Hanger for one pan of a balance, reaching from a saddle above the beam's end down to the pan's carrier.

Heights count from the knife edge in the saddle, distances from the middle of the beam's thickness.
- Saddle: brass, 18 mm long across the beam and open over its middle 12 mm. Its top is an arc of 3.75 mm radius about a point 2.2 mm up, falling at 38° on both sides.
- Carrier: brass strip, 1.5 mm thick, with its upper face 248 mm down. Two 2.6 mm holes lie 60 mm either side of the middle.
- The beam's end, 5 mm thick, passes through the hanger under the saddle.
- The pan is 101 mm across and must lift out. A vessel 70 mm across and 160 mm high stands in it.
- Load at the saddle: 3.5 N in all.
- It may not go slack or sway at its joints.
- Used indoors, handled daily. Yearly number: 400.

The load is small, so I look for the lightest shape that clears the vessel: one length of brass wire, bent into a tall gabled U. Brass solders well to saddle and carrier, and soldered joints can't sway.

The wire is 2.5 mm, which leaves 0.05 mm a side for solder in the carrier's holes. The worst bending is beside the saddle: 1.75 N x 51 mm = 89 N·mm, or 58 MPa.

From the peak the wire follows the saddle's 38° slopes out to 60 mm, then drops straight. All bends have a 5 mm centre-line radius, so the inside is 3.75 mm, one and a half wire diameters, and follows the saddle's outline. The legs leave 117 mm between them for the 101 mm pan, and the shoulders lie high above the vessel.

Such long legs never come off the bender exactly 120 mm apart. They needn't: 212 mm of this wire gives way with less than 0.1 N a millimetre, so the carrier's holes set the spacing. The ends pass 1 mm through the carrier.

The model, in CadQuery:

```python
"""Bow, drawn lying flat: X runs across the beam from its middle, Y up from the knife edge."""

from math import cos, radians, sin, tan
import cadquery as cq

PIVOT_Z = 2.2
WIRE_D = 2.5
BOW_R = 5
BOW_SLOPE = 38
BOW_Y = 60
BOW_FOOT_Z = -248
CRADLE_T = 1.5


def gable(y, radius):
    """The height, at a distance y from the middle, of a slope that leaves a circle about the point PIVOT_Z above the knife edge."""
    return PIVOT_Z + radius / cos(radians(BOW_SLOPE)) - y * tan(radians(BOW_SLOPE))


def bow_line():
    """The centre line of the bent wire, from foot to foot."""
    foot = BOW_FOOT_Z - CRADLE_T - 1
    shoulder = gable(BOW_Y - BOW_R, 0)  # where the upright meets its bend
    top = BOW_R * sin(radians(BOW_SLOPE))  # half the width of the top bend
    side = BOW_Y - BOW_R + top  # where the slope meets the shoulder bend
    return (
        cq.Workplane("XY")
        .moveTo(-BOW_Y, foot)
        .lineTo(-BOW_Y, shoulder)
        .tangentArcPoint((-side, gable(side, BOW_R)), relative=False)
        .lineTo(-top, gable(top, BOW_R))
        .tangentArcPoint((top, gable(top, BOW_R)), relative=False)
        .lineTo(side, gable(side, BOW_R))
        .tangentArcPoint((BOW_Y, shoulder), relative=False)
        .lineTo(BOW_Y, foot)
        .wire()
    )


line = bow_line()
d = WIRE_D

result = (
    cq.Workplane("XZ", origin=(-BOW_Y, BOW_FOOT_Z - CRADLE_T - 1, 0))
    .circle(d / 2)
    .sweep(line)
)
```
